- A switchboard column has five compartments, one above another. This part is their common back. It carries and earths three 1.15 kg motor starters and two 2.2 kg breakers.
- 40 a year. Equipped on a bench and fitted from behind.
- Datum: x from the column's left edge, y back from the door faces, z from the base's top.
- Above is a deck, underside at z 2,053, with 3.8 mm screw holes at x 90 and 210, y 358.
- A shelf's rear edge at y 330 has such holes at x 90 and 210, z 414.
- Side walls at x 1.9 and 299.2; cores up to 10 mm thick pass beside the part.
- Starter holes: x 60 and 240; z 300, 700 and 1,500.
- Breaker holes: x 110, z 951 and x 190, z 885; again 800 higher.
- A floor bolt, lifted to z 32, must pass underneath from behind.

One plate for all five compartments lets the whole column be equipped on the bench and fitted in one go. It is laser-cut and folded from 1.9 mm galvanised steel. The zinc stays bare, so that the devices are earthed where they are screwed on.

The load is light: 8 kg of devices and 9 kg of plate. So it hangs by its top flange from two screws in the deck, each with 17 × 9.81 / 2 = 83 N. Two more hold it to the shelf.

The plate is 220 mm wide. That leaves at least 38 mm on each side for the cores, and still takes starter holes 180 mm apart. Flanges 40 mm deep on all edges stiffen a sheet almost 2 m high.

Its foot is at z 58, which leaves 26 mm above the floor bolt as it passes. The device holes are 3.8 mm pilots for tapping screws.

The part in build123d (millimetres):

```python
"""Left starter plate. Its front face is y = 0 here, which is 330 behind the door faces; x and z are the column's."""

from collections import namedtuple
from itertools import accumulate, pairwise
from build123d import *

SHEET = 1.9  # carcass, doors, covers, mounting plates, and the partitions that carry terminals
LONG_RADIUS = 3.2  # inside the long bends of carcass, plates and rear covers; all others have one thickness
CORNER_GAP = 0.2  # between the flanges of a pan; the weld that closes it is not drawn
DOORS_HIGH = 2000
CABLE_ROOM = 800  # under the main breaker
WIDTH = dict(enumerate((700, 400, 600, 300, 550, 400, 500, 300, 600, 400, 300, 300, 300, 600, 400, 300), 1))  # by column
SECTIONS = {"Incomer": (1,), "Feeder": (2, 3, 4, 5), "Drive": (6, 7, 8, 9, 10), "Starter": (11, 12, 13), "Low": (14, 15, 16)}
SECTION_OF = {c: name for name, columns in SECTIONS.items() for c in columns}
CABLE_ALLEYS = (2, 6, 10, 16)
FED_FROM = {3: 4, 5: 4, 7: 8, 9: 8, 11: 13, 12: 13, 14: 13, 15: 14}
ALLEY_OF = {3: 2, 5: 6, 7: 6, 9: 10, 11: 10, 12: 10, 15: 16}
LINE_SIDE = {column: 1 if source > column else -1 for column, source in FED_FROM.items()}
FACE = 30  # sealing face beside an opening
WIDE_FACE = 55  # where a cover is screwed on
PLATE_FLANGE, PLATE_SIDE, PLATE_FOOT = 40, 40, 58
PLATE_SCREW_X, PLATE_SCREW_Y, PLATE_SCREW_Z = 90, 28, 14
RUNNER_COLUMN = 9
SLING_HOLE, SLING_Z = 25, 1960  # in the plate of column 9 only
HEADROOM = 6
PLATE_STOP_SCREW = 30
CUT_CORNER = 10
PILOT, SCREW_HOLE, SCREW_SLOT = 3.8, 5.5, 12  # for tapping screws 4.8; the slot leaves 3.6 each way
COVER_PILOT = 4.4
METER = 96
METERS = ("Digital meter", "Power meter", "Feeder meter", "Ammeter", "CT ammeter")
SELECTOR_PLATE = 48
KEYPAD = (58, 88)
LARGE_KEYPAD = (72, 125)
DEVICE_PITCH, WIDE_PITCH = 50, 60
TAG, TAG_GAP = (48, 12), 3  # between a tag and the device under it
TAGGED = {  # the heights of the devices that have one
    **dict.fromkeys(METERS, METER), "Keypad": KEYPAD[1], "Large keypad": LARGE_KEYPAD[1], "Selector": SELECTOR_PLATE}
POLE, MCB_WINDOW = 17.8, 48  # the 46 of a fixed cover, and 2 for the play of a door on its pivots
MCB = 4 * POLE
MCB_ROWS = {"Long": (6, (145,)), "Short": (3, (120, 280))}  # breakers in a row, heights of the rows in their door
BRACKET_RIM = 35
BRACKET_SCREW = (36, 20)
BRACKET_HEEL = 65
BRACKET_WIDE = {"Long": 460, "Short": 360}  # wider than they are deep, to clear the brake's ram
RAILS = {  # length, distance of the two screws, and what is clipped on it
    "Control set": (320, 290, ("Control breaker", "Control breaker", "Meter breaker", "Shorting terminals", "Earth terminal")),
    "Meter fuse set": (170, 140, ("Meter fuses", "Earth terminal")),
    "Direct starter": (200, 180, ("Contactor", "Motor breaker")),
    "Star-delta starter": (350, 320, ("Main contactor", "Large contactor", "Star contactor", "Timer")),
    "Long rail": (450, 400, ("Miniature breaker",) * MCB_ROWS["Long"][0]),
    "Short rail": (240, 190, ("Miniature breaker",) * MCB_ROWS["Short"][0]),
}
MCB_STEPS = [(44, -42, 42), (68, -22.5, 22.5)]  # modular device with a nose 45 high
CLIPPED = {  # width, poles, and the steps (deep, z0, z1) of the case
    "Miniature breaker": (MCB, 4, MCB_STEPS),
    **dict.fromkeys(("Meter breaker", "Meter fuses"), (MCB, 4, MCB_STEPS)),
    "Shorting terminals": (60, 6, [(42, -42, 42), (50, -14, 14)]),
    "Earth terminal": (20, 2, [(42, -42, 42)]),
    "Control breaker": (2 * POLE, 2, MCB_STEPS),
    "Motor breaker": (45, 3, [(55, -48, 48), (78, -22.5, 22.5)]),
    "Contactor": (45, 3, [(62, -135, 40), (88, -24, 24), (82, -90, -48), (70, -130, -106)]),  # with its overload relay, and under that the ammeter's current transformer
    "Main contactor": (75, 3, [(85, -140, 62), (118, -35, 35), (110, -122, -70)]),
    **dict.fromkeys(("Large contactor", "Star contactor"), (75, 3, [(85, -62, 62), (118, -35, 35)])),
    "Timer": (22.5, 3, [(70, -42, 42), (95, -24, 24)]),
}
MCCBS = {"Drive": (75, 130), "Group": (75, 130), "Small": (90, 140), "Medium": (105, 165), "Large": (140, 255)}
SPLITTER_POLE = 60
SPLITTER_Z = 685
ACB_X, ACB_Z = 305, 1198  # middle of the fascia
CASSETTE = (450, 430)
DECK_Z = DOORS_HIGH + WIDE_FACE
TAP_Z = (1525, 1330, 1070, 1070)  # the phases' terminal clamps step down, with their screws in full view from the rear; the neutral's faces the front
SUB_SLOT, SUB_STACK = (150, 104), 26  # where the sub-incomer's cores pass its plate, one over another
SUB_SLOT_Z = (533, TAP_Z[2] + SUB_STACK)  # load and line cores
CLEAT_SCREWS = 180
CLEAT_Z = (SUB_SLOT_Z[0] + 2, SUB_SLOT_Z[1] - 2)  # the cores start to bend toward the breaker in it
BRACE_X = 250
BRACE_Z = (990, 1160)
BRACE_SCREW = 18
RUN_BRACE_Z = (1160, 1560)
RUN_BRACE_WIDE = 230


def spread(count, pitch):
    """Evenly spaced about 0."""
    return [(k - (count - 1) / 2) * pitch for k in range(count)]


def row(x, z, *devices, pitch=DEVICE_PITCH):
    """Lamps and buttons, each on a legend plate of its own."""
    return [(piece, x + k * pitch, z) for k, device in enumerate(devices) for piece in ("Legend plate", device)]


def tag_over(x, z, high):
    return "Tag", x, z + high / 2 + TAG_GAP + TAG[1] / 2


def tagged(device, x, z):
    return [(device, x, z), tag_over(x, z, TAGGED[device])]


def motor_controls(x, meter, *lower_row):
    """A meter over two rows of two lamps and buttons."""
    left, z = x - DEVICE_PITCH / 2, -185
    return [*tagged(meter, x, -95), *row(left, z, "Green lamp", "Start button"), *row(left, z - WIDE_PITCH, *lower_row)]


def selected_controls(x, meter, *lower_row):
    return [*motor_controls(x, meter, *lower_row), *tagged("Selector", x, -310)]


def feeder_lamps(x, z):
    return row(x, z, "Red lamp", "Green lamp", "Amber lamp")


def breaker_tags(x, kind):
    """One over each miniature breaker."""
    count, rows = MCB_ROWS[kind]
    return [tag_over(x + u, z, MCB_WINDOW) for z in rows for u in spread(count, MCB)]


Door = namedtuple("Door", "wide high hinge fittings handle label", defaults=((), None, True))  # handle: size, x, z, degrees clockwise from the right; every lever is off when level and on when upright


def outgoing_door(high):
    return Door(400, high, "right", row(170, -62, "Red lamp", "Green lamp", pitch=WIDE_PITCH), ("Small", 200, high / 2 - 20, 180))


DOORS = {
    "Incoming cable door": Door(700, CABLE_ROOM, "left"),
    "Main breaker door": Door(700, 800, "left", [("Breaker bezel", ACB_X, ACB_Z - CABLE_ROOM), ("Name plate", 128, -93)]),
    "Meter door": Door(700, 400, "left", [
        *row(225, -60, *[f"{colour} lamp" for colour in ("Red", "Yellow", "Blue", "Red", "Green", "Amber", "Red", "Amber")]),
        *tagged("Digital meter", 140, -160), ("Main stop", 245, -160), *tagged("Power meter", 350, -160), ("Control switch", 455, -160), *tagged("Digital meter", 560, -160)]),
    "Alley door": Door(400, 1000, "left", [("Alley label", 200, 555)], label=False),
    "Long MCB door": Door(600, 300, "left", breaker_tags(300, "Long")),
    "Star-delta door": Door(600, 700, "left", selected_controls(100, "CT ammeter", "Amber lamp", "Stop button"), ("Small", 435, -232, 90)),
    "Large feeder door": Door(600, 1000, "left", [*tagged("Feeder meter", 100, -95), *feeder_lamps(190, -90)], ("Large", 280, -365, 0)),
    "Right-hand drive door": Door(550, 500, "right", [*selected_controls(450, "Digital meter", "Stop button", "Amber lamp"), *tagged("Keypad", 332, -95), ("Filter fan", 195, -157)]),
    "Left-hand drive door": Door(500, 500, "left", [*selected_controls(100, "Digital meter", "Amber lamp", "Stop button"), *tagged("Keypad", 218, -95), ("Filter fan", 325, -265)]),
    "Medium feeder door": Door(500, 500, "left", [*tagged("Feeder meter", 100, -95), *feeder_lamps(190, -90)], ("Medium", 280, -260, 90)),
    "Large drive door": Door(600, 1000, "right", [
        *motor_controls(500, "Digital meter", "Stop button", "Amber lamp"), *tagged("Large keypad", 500, -370), *tagged("Selector", 500, -490),
        ("Outlet filter", 310, -157), ("Large filter fan", 310, 165)], ("Small", 165, -318, 0)),
    "Direct starter door": Door(300, 400, "left", [
        *row(55, -58, "Start button", "Green lamp", "Amber lamp"), *tagged("Ammeter", 105, -152), *row(80, -282, "Stop button"), *tagged("Selector", 160, -282)]),
    "Small feeder door": Door(300, 400, "left", [*feeder_lamps(55, -58), *tagged("Feeder meter", 105, -152)], ("Small", 150, -282, 90)),
    "Sub-incomer cable door": Door(600, 700, "left"),
    "Sub-incomer door": Door(600, 900, "left", [("Section label", 350, -55)], ("Large", 410, 170, 90)),
    "Sub-meter door": Door(600, 400, "left", [
        *tagged("Digital meter", 110, -95), *row(230, -75, "Red lamp", "Yellow lamp", "Blue lamp", pitch=WIDE_PITCH), *row(260, -165, "Red lamp", "Green lamp", pitch=WIDE_PITCH)]),
    "Short MCB door": Door(400, 400, "right"),
    "Low outgoing door": outgoing_door(300),
    "Outgoing door": outgoing_door(400),
    "High outgoing door": outgoing_door(500),
    "Tall alley door": Door(300, 2000, "right", label=False),
}
COLUMN_DOORS = {  # from the bottom up
    1: ["Incoming cable door", "Main breaker door", "Meter door"],
    2: ["Alley door"] * 2,
    3: ["Long MCB door", "Star-delta door", "Large feeder door"],
    5: ["Right-hand drive door"] * 4,
    6: ["Alley door"] * 2,
    7: ["Left-hand drive door"] * 3 + ["Medium feeder door"],
    9: ["Large drive door"] * 2,
    10: ["Alley door"] * 2,
    11: ["Direct starter door"] + ["Direct starter door", "Small feeder door"] * 2,
    12: ["Direct starter door"] * 5,
    14: ["Sub-incomer cable door", "Sub-incomer door", "Sub-meter door"],
    15: ["Short MCB door", "Low outgoing door", "Outgoing door", "High outgoing door", "Outgoing door"],
    16: ["Tall alley door"],
}
LEVELS = {c: list(accumulate([DOORS[d].high for d in COLUMN_DOORS[c]] if c in COLUMN_DOORS else [DOORS_HIGH // 2] * 2, initial=0)) for c in WIDTH}
MCB_DOORS = {"Long MCB door": "Long", "Short MCB door": "Short"}
GEAR = {
    "Meter door": [("Control transformer", 170, 165), ("Control set", 460, 180)],
    "Long MCB door": [("Group breaker", 380, 235)],
    "Star-delta door": [("Star-delta starter", 300, 300)],
    "Right-hand drive door": [("Small drive", 330, 250), ("Drive breaker", 135, 250)],
    "Left-hand drive door": [("Small drive", 170, 250), ("Drive breaker", 365, 250)],
    "Large drive door": [("Large drive", 430, 500)],
    "Direct starter door": [("Direct starter", 150, 300)],
    "Sub-incomer door": [("Meter fuse set", 150, 510)],
}
FIXINGS = {  # screw holes about a device's middle
    **{f"{size} breaker": [(way * (w / 2 - 12), way * (h / 2 - 30)) for way in (-1, 1)] for size, (w, h) in MCCBS.items()},
    **{name: [(way * apart / 2, 0) for way in (-1, 1)] for name, (_, apart, _) in RAILS.items()},
    "Small drive": [(0, -140), (0, 140)],
    "Large drive": [(x, z) for x in (-100, 100) for z in (-285, 285)],
    "Control transformer": [(-83, 0), (83, 0)],  # two of its four feet
    "Distribution block": [(way * (2 * SPLITTER_POLE + 14), 0) for way in (-1, 1)],
}


def height_on(door, z):
    return z if z > 0 else door.high + z


def gear_behind(name, foot):
    """What is screwed to the mounting plate behind a door: (piece, x, z, what is clipped on it)."""
    door = DOORS[name]
    gear = [(piece, x, foot + z, RAILS[piece][2] if piece in RAILS else ()) for piece, x, z in GEAR.get(name, ())]
    if door.handle:
        size, x, z, _ = door.handle
        gear.append((f"{size} breaker", x, foot + height_on(door, z), ()))
    return gear


def gear_of(column):
    return [item for name, foot in zip(COLUMN_DOORS[column], LEVELS[column]) for item in gear_behind(name, foot)]


def lean(piece, column):
    """Degrees: an outgoing breaker lies with its line end toward the busbars."""
    return 90 * LINE_SIDE[column] if piece.endswith(("breaker", "module")) and piece not in CLIPPED and column in ALLEY_OF else 0


def fixings(piece, column):
    return [(v, -u) if lean(piece, column) else (u, v) for u, v in FIXINGS[piece]]


def corners(x0, x1, z0, z1, inset_x, inset_z):
    return [(x, z) for x in (x0 + inset_x, x1 - inset_x) for z in (z0 + inset_z, z1 - inset_z)]


def plate_screw_xs(column):
    return PLATE_SCREW_X, WIDTH[column] - PLATE_SCREW_X


def plate_screws(column):
    """Into the shelves, and into the stop of the plate that stands on the runner; the other plates of the tall sections hang from the deck."""
    shelves = LEVELS[column][1:-1]
    used = shelves[-1:] if column == 1 else (shelves[0], shelves[-1]) if SECTION_OF[column] == "Low" else shelves[:1]
    heights = [z + PLATE_SCREW_Z for z in used] + [DECK_Z - PLATE_STOP_SCREW] * (column == RUNNER_COLUMN)
    return [(x, z) for z in heights for x in plate_screw_xs(column)]


def bracket_size(kind):
    """Width over the legs, foot and top of an MCB bracket."""
    rows = MCB_ROWS[kind][1]
    return BRACKET_WIDE[kind], rows[0] - BRACKET_RIM, rows[-1] + BRACKET_RIM


def bracket_screws(kind):
    """Two in each foot, through upright slots in the plate: the loaded bracket is set to the window of the shut door, and tightened from behind."""
    wide, _, top = bracket_size(kind)
    return corners(-wide / 2, wide / 2, BRACKET_HEEL, top, *BRACKET_SCREW)


PLATE_COLUMNS = [c for c in COLUMN_DOORS if c not in CABLE_ALLEYS]
HUNG_COLUMNS = [c for c in PLATE_COLUMNS if SECTION_OF[c] != "Low" and c != RUNNER_COLUMN]
TRAY_Z = ACB_Z - CASSETTE[1] / 2
SUB_INCOMER_X = DOORS["Sub-incomer door"].handle[1]
CLEAT_FIXINGS = [(SUB_INCOMER_X + x, z) for x in spread(2, CLEAT_SCREWS) for z in CLEAT_Z]
BRACE_FIXINGS = [(BRACE_X, BRACE_Z[0] - BRACE_SCREW), (BRACE_X, BRACE_Z[1] + BRACE_SCREW)]
RUN_BRACE_SCREWS = spread(2, RUN_BRACE_WIDE + 2 * BRACE_SCREW)
RUN_BRACE_FIXINGS = [(WIDTH[15] / 2 + x, z) for x in RUN_BRACE_SCREWS for z in RUN_BRACE_Z]


def face_on(y):
    """Plane parallel to the doors; it takes (x, z)."""
    return Plane.XZ.offset(-y)


def side_on(x):
    """Plane parallel to the walls; it takes (y, z)."""
    return Plane.YZ.offset(x)


def level(z):
    return Plane.XY.offset(z)


def rectangles(plane, wide, high, at=((0, 0),), radius=0):
    with BuildSketch(plane) as sketch:
        with Locations(*at):
            RectangleRounded(wide, high, radius) if radius else Rectangle(wide, high)
    return sketch.sketch


def spans(plane, *limits, radius=0):
    """Rectangles by their limits (u0, u1, v0, v1)."""
    with BuildSketch(plane) as sketch:
        for u0, u1, v0, v1 in limits:
            with Locations((u0, v0)):
                Rectangle(u1 - u0, v1 - v0, align=Align.MIN)
        if radius:
            fillet(sketch.vertices(), radius)
    return sketch.sketch


def circles(plane, diameter, at=((0, 0),)):
    with BuildSketch(plane) as sketch:
        with Locations(*at):
            Circle(diameter / 2)
    return sketch.sketch


def slots(plane, wide, long, at, angle=0):
    with BuildSketch(plane) as sketch:
        with Locations(*at):
            SlotOverall(long, wide, rotation=angle)
    return sketch.sketch


def folded(plane, line, thick=SHEET, radius=None):
    """Section of a sheet with one face on the line and its metal to the left of it."""
    points, radius = [Vector(point) for point in line], radius or thick
    normals = [(b - a).normalized().rotate(Axis.Z, 90) for a, b in pairwise(points)]
    others = [p + (m + n) * (thick / (1 + m.dot(n))) for p, m, n in zip(points, [normals[0], *normals], [*normals, normals[-1]])]
    with BuildSketch(plane) as section:
        Polygon(*points, *reversed(others), align=None)
        for point, other, (m, n) in zip(points[1:], others[1:], pairwise(normals)):
            outer, inner = (point, other) if m.cross(n).Z > 0 else (other, point)
            fillet(section.vertices().sort_by_distance(inner)[0], radius)
            fillet(section.vertices().sort_by_distance(outer)[0], radius + thick)
    return section.sketch


def pan(x0, x1, z0, z1, deep, radius):
    """A sheet on y = 0 with four flanges folded back."""
    bend, end = radius + SHEET, SHEET + CORNER_GAP
    with BuildPart() as part:
        extrude(folded(level(z0 + bend), [(x0, deep), (x0, 0), (x1, 0), (x1, deep)], radius=radius), z1 - z0 - 2 * bend)
        extrude(folded(side_on(x0 + bend), [(deep, z1), (0, z1), (0, z0), (deep, z0)], radius=radius), x1 - x0 - 2 * bend)
        flanges = [(x, x + SHEET, z0 + end, z1 - end) for x in (x0, x1 - SHEET)] + [(x0 + end, x1 - end, z, z + SHEET) for z in (z0, z1 - SHEET)]
        extrude(spans(face_on(deep), *flanges), deep - bend)  # the flanges close up at the corners
    return part.part


column = 11

wide, low, face = WIDTH[column], SECTION_OF[column] == "Low", face_on(0)
foot = TRAY_Z + 2 if column == 1 else PLATE_FOOT
top = DOORS_HIGH - FACE - 3 if low else DECK_Z - SHEET - HEADROOM * (column == RUNNER_COLUMN)
with BuildPart() as part:
    add(pan(PLATE_SIDE, wide - PLATE_SIDE, foot, top, PLATE_FLANGE, LONG_RADIUS))
    extrude(circles(face, PILOT, [(x + u, z + v) for piece, x, z, _ in gear_of(column) for u, v in fixings(piece, column)]), -SHEET, mode=Mode.SUBTRACT)
    extrude(slots(face, SCREW_HOLE, SCREW_SLOT, plate_screws(column), 90) if column == RUNNER_COLUMN else circles(face, SCREW_HOLE, plate_screws(column)), -SHEET, mode=Mode.SUBTRACT)
    if column == RUNNER_COLUMN:
        extrude(circles(face, SLING_HOLE, [(x, SLING_Z) for x in plate_screw_xs(column)]), -SHEET, mode=Mode.SUBTRACT)
        extrude(circles(level(foot), SCREW_HOLE, [(x, PLATE_SCREW_Y) for x in plate_screw_xs(column)]), SHEET, mode=Mode.SUBTRACT)
    if kind := MCB_DOORS.get(COLUMN_DOORS[column][0]):
        extrude(slots(face, SCREW_HOLE, SCREW_SLOT, [(wide / 2 + x, z) for x, z in bracket_screws(kind)], 90), -SHEET, mode=Mode.SUBTRACT)
    if column == 1:
        extrude(rectangles(face, CASSETTE[0] + 4, CASSETTE[1] + 4, [(wide / 2, ACB_Z)]), -PLATE_FLANGE, mode=Mode.SUBTRACT)
    if column == 14:
        extrude(rectangles(face, *SUB_SLOT, [(SUB_INCOMER_X, z) for z in SUB_SLOT_Z], CUT_CORNER), -SHEET, mode=Mode.SUBTRACT)
        extrude(circles(face, COVER_PILOT, CLEAT_FIXINGS + BRACE_FIXINGS), -SHEET, mode=Mode.SUBTRACT)
    if column == 15:
        extrude(circles(face, PILOT, [(wide / 2 + x, SPLITTER_Z) for x, _ in FIXINGS["Distribution block"]]), -SHEET, mode=Mode.SUBTRACT)
        extrude(circles(face, COVER_PILOT, RUN_BRACE_FIXINGS), -SHEET, mode=Mode.SUBTRACT)
    if column in HUNG_COLUMNS:
        extrude(circles(level(top), SCREW_HOLE, [(x, PLATE_SCREW_Y) for x in plate_screw_xs(column)]), -SHEET, mode=Mode.SUBTRACT)

result = part.part
```
